Users of a swivel unit set its end stops at any angle by sliding them round a ring and reading a scale. The ring forms the outer side of the slot that holds them. z = 0 is its exposed rear face.
- Housing: flat seat at z = 19, 130 mm outside, with an 88 mm spigot 1.5 mm long.
- Six M6 socket screws at 55.5 mm radius, at 30°, 90° and so on from the top, pass into the housing. Their heads must lie below the rear face.
- The stops seat on the rear face. Their tongues reach 39.4 mm radius and 3.5 mm deep.
- Clamp pieces inside the slot start at z = 6.5, are 9 mm thick and reach 43.5 mm radius. Each pulls with about 8 kN.
- Scale: 1° steps, 135° each way from the bottom. A pointer ends at 53.5 mm radius.
- A 5 mm pin at the top, 47 mm radius, stops a holder crossing there.
- 600 a year.

A plain ring with one inner step suits turning from 6061-T6 tube. It is then drilled, engraved and anodised.

The bore is 79 mm through the first 6.5 mm and 88 mm behind that, which leaves a lip 4.5 mm wide. A clamp piece covers 48° of it, about 130 mm², so 8 kN presses with about 60 MPa. The stop sits directly on the other side, so the lip is squeezed rather than bent. The same 88 mm bore centres the ring on the housing.

Outside diameter is 126 mm. This leaves 2 mm of metal outside the 11 mm counterbores, which are 6.5 mm deep for the screw heads.

The marks are vees 0.34 mm wide and 0.15 mm deep. The 10° and 60° lines are longer, starting at 53 mm radius, so the pointer just reaches them. Marks that would run into a counterbore are left out, so 14° go unmarked at each of four screws.

CAD program (build123d, mm):

```python
"""Scale ring."""

import math
from build123d import *

RING_L = 19
EDGE, LEAD = 0.3, 0.5  # broken edges, lead-in chamfers
M6 = dict(d=6, pitch=1, core=5, clear=6.6, head=10, high=6, key=5, sink=11)
POINT = 140  # drills
M6_SINK = 6.5
BOLT_R = 55.5
RING_BOLTS = range(30, 360, 60)
RING_D = 126
SLOT_OUT_D = 79
LIP = 6.5
ROOM_OUT_D = 88
TICK_END, TICK_DEEP, TICK_W = 135, 0.15, 0.34
TICK_ONE, TICK_TEN, TICK_SIXTY = (54.3, 57.4), (53, 57.4), (53, 59.5)  # from and to radius
LIMIT_PIN_R = 47
LIMIT_PIN_D = 5
LIMIT_PIN_DEEP = 5.5


def polar(r, angle):
    return r * math.sin(math.radians(angle)), r * math.cos(math.radians(angle))


def corners(section):
    """Each corner (r, z) or (r, z, chamfer) of a closed section, as its one or two points."""
    out = []
    for k, (r, z, *size) in enumerate(section):
        ends = [section[k - 1][:2], section[(k + 1) % len(section)][:2]] if size else []
        out.append([(r + (a - r) * size[0] / math.dist((a, b), (r, z)), z + (b - z) * size[0] / math.dist((a, b), (r, z))) for a, b in ends] or [(r, z)])
    return out


def half_section(section):
    """The sketch of a turned piece, to revolve about z."""
    with BuildSketch(Plane.XZ) as sketch:
        with BuildLine():
            Polyline(*[p for corner in corners(section) for p in corner], close=True)
        make_face()
    return sketch.sketch


def hole(*steps, pointed=False, mouth=0):
    """A stepped hole from z = 0 down: (diameter, depth) for each step, a drill's point and a chamfered mouth."""
    first = steps[0][0] / 2
    section, top = [(0, 1), (first + mouth, 1)] + [(first + mouth, 0)] * bool(mouth), None
    for d, depth in steps:
        section += [(d / 2, -mouth)] * bool(mouth) if top is None else [(d / 2, -top)]
        section.append((d / 2, -depth))
        top = depth
    section.append((0, -top - pointed * steps[-1][0] / 2 / math.tan(math.radians(POINT / 2))))
    with BuildPart() as cutter:
        revolve(half_section(list(dict.fromkeys(section))), axis=Axis.Z)  # a mouth may reach the first floor
    return cutter.part


def on_rear(points, z=0):
    return [Location((x, y, z), (180, 0, 0)) for x, y in points]


def bolt_circle(angles):
    return [polar(BOLT_R, a) for a in angles]


RING_SECTION = [(SLOT_OUT_D / 2, 0, EDGE), (RING_D / 2, 0, EDGE), (RING_D / 2, RING_L, 1), (ROOM_OUT_D / 2, RING_L, LEAD), (ROOM_OUT_D / 2, LIP), (SLOT_OUT_D / 2, LIP, EDGE)]


def ticks():
    """Angle, inner and outer radius of each tick that is clear of the screws; 0 on the scale is at the bottom."""
    marks = [(180 + k, *(TICK_SIXTY if k % 60 == 0 else TICK_TEN if k % 10 == 0 else TICK_ONE)) for k in range(-TICK_END, TICK_END + 1)]
    return [m for m in marks if all(math.dist(polar(BOLT_R, m[0]), p) > M6["sink"] / 2 + 2 * TICK_W for p in bolt_circle(RING_BOLTS))]


def tick(length):
    """An engraved vee along y, sunk from z = 0 towards +z."""
    with BuildPart() as vee:
        Wedge(TICK_W, TICK_DEEP, length, TICK_DEEP, TICK_DEEP, TICK_W - TICK_DEEP, length - TICK_DEEP, rotation=(90, 0, 0), align=(Align.CENTER, Align.MIN, Align.CENTER))
    return vee.part


with BuildPart() as ring:
    revolve(half_section(RING_SECTION), axis=Axis.Z)
    with Locations(*on_rear(bolt_circle(RING_BOLTS))):
        add(hole((M6["sink"], M6_SINK), (M6["clear"], RING_L), mouth=EDGE), mode=Mode.SUBTRACT)
    with Locations(*on_rear([(0, LIMIT_PIN_R)])):
        add(hole((LIMIT_PIN_D, LIMIT_PIN_DEEP), mouth=EDGE), mode=Mode.SUBTRACT)
    for inner, outer in (TICK_ONE, TICK_TEN, TICK_SIXTY):
        with Locations(*[Location(polar((inner + outer) / 2, angle), -angle) for angle, *reach in ticks() if reach == [inner, outer]]):
            add(tick(outer - inner), mode=Mode.SUBTRACT)

result = ring.part
```
